- The bearing of an idler gear in a crawler's closed, greased spur train.
- The gear is 9 mm wide with a 13 mm bore. The bush turns with it.
- It runs on a fixed hardened shaft, 9.95 mm across.
- Datum: the middle of the gear's teeth. Two fixed cheeks stand 7.5 mm to either side, and the gear must stay centred between them.
- Load: 1.2 kN radial in steady work and 2.4 kN at the peak, at about 3 rpm in both directions.
- Volume: 300 a year.

At 3 rpm under 2.4 kN a plain bearing suits better than balls, and it fits the 1.5 mm of radius between shaft and gear. I turn it from phosphor bronze.

The bush is 14.6 mm long in the 15 mm gap, so its own ends run against the cheeks with 0.2 mm each side and keep the gear central. Peak pressure is 2,400 / (10 × 13.6) = 18 MPa.

One end has a 16 mm flange, 2.8 mm thick, that seats on the gear's face and sets its place. The other end passes through and stands out equally far. With a flange at one end only, it presses in from one side.

The seat has 0.04 mm of interference. So thin a wall closes when pressed, by about 0.03 mm, so I bore it to 10.03 mm and keep some 0.05 mm of running play.

The part in build123d (millimetres):

```python
"""Idler bush."""

from build123d import *

EDGE = 0.5  # lead-in chamfer of shafts and bores
PRESS = 0.04  # interference of a bronze bush
END_PLAY = 0.2
GEAR_FACE = 9
IDLER_SHAFT_D = 10
IDLER_CHEEKS = (15, 9)
IDLER_FLANGE_T = (IDLER_CHEEKS[0] - GEAR_FACE) / 2 - END_PLAY
IDLER_BUSH_CLOSURE = 0.03  # the thin bush is bored over size, as ISO 4379 bushes are, and closes when it is pressed into its gear
IDLER_BUSH = (IDLER_SHAFT_D + IDLER_BUSH_CLOSURE, 13, GEAR_FACE + IDLER_FLANGE_T, 16, IDLER_FLANGE_T)  # bore, seat and its length, flange and its thickness


def half_section(points):
    """The sketch of a turned piece: (radius, z) points in the XZ plane."""
    with BuildSketch(Plane.XZ) as section:
        with BuildLine():
            Polyline(*points, close=True)
        make_face()
    return section.sketch


def bush_section(bore, outside, length, flange, thick):
    """A flanged bush; z = 0 is under the flange."""
    r, R = bore / 2, (outside + PRESS) / 2
    return [(r + EDGE, -length), (R - EDGE, -length), (R, EDGE - length), (R, 0), (flange / 2, 0), (flange / 2, thick - EDGE), (flange / 2 - EDGE, thick), (r + EDGE, thick), (r, thick - EDGE), (r, EDGE - length)]


points = bush_section(*IDLER_BUSH)

with BuildPart() as part:
    revolve(half_section(points), Axis.Z)

result = part.part
```
